- Needed: 120 a year, to locate a drone's battery on its deck.
- Battery: 214 x 114 x 72 mm, 3.8 kg, lifted out upward at each change. It rests on a 3 mm foam pad.
- Deck: 1.5 mm aluminium plate with a 154 x 122 mm opening centred under the battery. Four 3.3 mm holes lie on a rectangle of 184 x 80 mm about the same centre.
- Two 20 mm straps, 110 mm apart, pass under the tray through the opening and over the battery. They hold it down.
- Load: in the hardest landing the battery presses down with about 0.9 kN.
- Outdoor temperatures, some damp. Nothing sharp may touch the battery.

The straps hold the battery down, so the tray only has to keep it from sliding and pass its weight to the deck on both sides of the opening. A shallow folded tray in 1 mm 5052 does that, and this alloy bends without cracking at a 1 mm inside radius.

Inside it measures 215 x 115 mm, half a millimetre larger than the battery on each side. The four walls are 20 mm high. They are 200 and 100 mm long, shorter than the floor's sides, so the corners stay open and the flat blank needs no corner joints or welds. The battery rubs past the walls' top edges and eight top corners at each change, and left square these would be sharp. So the corners are rounded to a 5 mm radius in the blank, and all edges are deburred and broken by about 0.3 mm.

Rivets go through four 3.3 mm holes over the deck's own, where the floor lies on solid plate, and their low heads sink into the foam. A 64 x 70 mm window between the straps takes out about 12 g.

The model, in FreeCAD:

```python
"""Battery tray."""

import FreeCAD as App
import Part
from FreeCAD import Vector

BATTERY = (214, 114, 72)
TRAY_T = 1
TRAY_H = 20
TRAY_CORNER = 5  # radius of the walls' top corners, which the battery rubs past
TRAY_IN, TRAY_FLANGES, TRAY_WINDOW = (BATTERY[0] + 1, BATTERY[1] + 1), (200, 100), (64, 70)
TRAY_RIVETS = (184, 80)
CORNERS = [(1, 1), (-1, 1), (-1, -1), (1, -1)]


def grid(centre, pitch):
    return [(centre[0] + a * pitch[0] / 2, centre[1] + b * pitch[1] / 2) for a, b in CORNERS]


def rounded_block(length, width, z, radius):
    """Block along X from z up to the tray's top, with its two long bottom edges rounded."""
    block = Part.makeBox(length, width, TRAY_H - z, Vector(-length / 2, -width / 2, z))
    edges = [e for e in block.Edges if e.CenterOfMass.z < z + 0.01 and abs(e.CenterOfMass.x) < 0.01]
    return block.makeFillet(radius, edges)


def channel(width, length):
    """U-shaped channel along X, width across its inside."""
    outside = rounded_block(length, width + 2 * TRAY_T, 0, 2 * TRAY_T)
    return outside.cut(rounded_block(length, width, TRAY_T, TRAY_T))


tray = channel(TRAY_IN[1], TRAY_FLANGES[0])
across = channel(TRAY_IN[0], TRAY_FLANGES[1]).rotated(Vector(0, 0, 0), Vector(0, 0, 1), 90)
tray = tray.fuse(across).removeSplitter()

# Cut in the flat blank; all edges are also deburred and broken by about 0.3 mm, which isn't drawn
corners = [e for e in tray.Edges if e.CenterOfMass.z > TRAY_H - 0.01 and e.Length < 2 * TRAY_T]
tray = tray.makeFillet(TRAY_CORNER, corners)

window = Part.makeBox(*TRAY_WINDOW, TRAY_T, Vector(-TRAY_WINDOW[0] / 2, -TRAY_WINDOW[1] / 2, 0))
window = window.makeFillet(12, [e for e in window.Edges if e.BoundBox.ZLength > TRAY_T / 2])
rivets = [Part.makeCylinder(3.3 / 2, TRAY_T, Vector(x, y, 0)) for x, y in grid((0, 0), TRAY_RIVETS)]
tray = tray.cut([window] + rivets)

result = tray
Part.show(result)
```
